- Carries the steering servo of a pallet stacker over its pinion. Datum: the pinion's axis, at the top face of the steel drive plate.
- Servo: flange 90 x 90 with its face 57 mm up, 60 mm pilot, four M6 screws on a 70 mm square.
- Pinion: 60 mm over the teeth, from 12 to 42 mm up.
- It meshes with a gear of 138 mm tip radius, 162 mm away along y, from 14 to 39 mm up.
- The mesh must be adjustable by about 1 mm each way along y.
- Drive plate: takes M8 threads and extends 135 mm each way along x.
- Load: 92 Nm peak at the pinion's 27 mm pitch radius.
- Dry, under a hood. 150 a year.

The servo has to stand over a pinion while a large gear sweeps in underneath. A hat of 6 mm S235 does this in one piece, laser cut and bent, then zinc plated. Its top is 57 mm up and clears the pinion by 9 mm.

The legs stand 156 mm apart inside. The gear's rim passes their nearest corners with 2.6 mm to spare, and still about 1 mm with the saddle moved fully in. The hat is 90 mm wide, like the servo's flange.

The top has a 60.4 mm hole for the pilot and four M6 threads through its full thickness. The feet have 9 x 12 mm slots along y, which let the saddle move 2 mm each way. Peak tooth force is 92 / 0.027 = 3.4 kN. Four M8 screws at about 15 kN each hold 9 kN by friction at 0.15, so the slots stay put.

The part in OpenSCAD (millimetres):

```openscad
// Servo saddle.

$fn = 96;

SIDES = [-1, 1];  // near, far
CLEAR_8 = 9;
DECK_Z = 196;
DECK_T = 15;
RAIL_H = 90;
RAIL_HALF = 130;
DRIVE_PLATE_Z = DECK_Z + DECK_T + RAIL_H;
DRIVE_PLATE_T = 20;
SERVO_Z = 378;
SERVO_HOLES = [70, 70];
SERVO_PILOT = 60;
SADDLE_T = 6;
SADDLE_W = 90;
SADDLE_HOLES = [232, 50];

under = SERVO_Z - DRIVE_PLATE_Z - DRIVE_PLATE_T - SADDLE_T;
wall_x = 78;  // inner face of the upright walls
bend_r = 8;   // inside radius of the bends
eps = 0.01;

function grid(size) = [for (i = SIDES, j = SIDES) [i * size[0] / 2, j * size[1] / 2]];

function reversed(points) = [for (i = [len(points) - 1 : -1 : 0]) points[i]];

// Half an outline, followed by its image.
function mirrored(points) = concat(points, [for (p = reversed(points)) [-p[0], p[1]]]);

function arc(centre, r, from, to, steps = $fn / 4) =
    [for (i = [0 : steps])
        let (a = from + (to - from) * i / steps)
        centre + r * [cos(a), sin(a)]];

// One face of the folded sheet, at depth d from its underside.
function sheet_face(d) = mirrored(concat(
    [[-RAIL_HALF - 3, d]],
    arc([-wall_x - bend_r - SADDLE_T, bend_r + SADDLE_T], bend_r + SADDLE_T - d, -90, 0),
    arc([-wall_x + bend_r, under - bend_r], bend_r + d, 180, 90)
));

// The section of the sheet with square bends.
module folded() {
    polygon(concat(sheet_face(0), reversed(sheet_face(SADDLE_T))));
}

module bore(d, low, high, at = [[0, 0]]) {
    for (p = at)
        translate([p[0], p[1], low - eps])
            cylinder(d = d, h = high - low + 2 * eps);
}

module slot(length, width) {
    hull()
        for (j = SIDES)
            translate([0, j * (length - width) / 2])
                circle(d = width);
}

difference() {
    rotate([90, 0, 0])
        linear_extrude(height = SADDLE_W, center = true)
            folded();

    bore(SERVO_PILOT + 0.4, under, under + SADDLE_T);
    bore(6, under, under + SADDLE_T, grid(SERVO_HOLES));

    for (p = grid(SADDLE_HOLES))
        translate([p[0], p[1], -eps])
            linear_extrude(height = SADDLE_T + 2 * eps)
                slot(12, CLEAR_8);  // sets the backlash
}
```
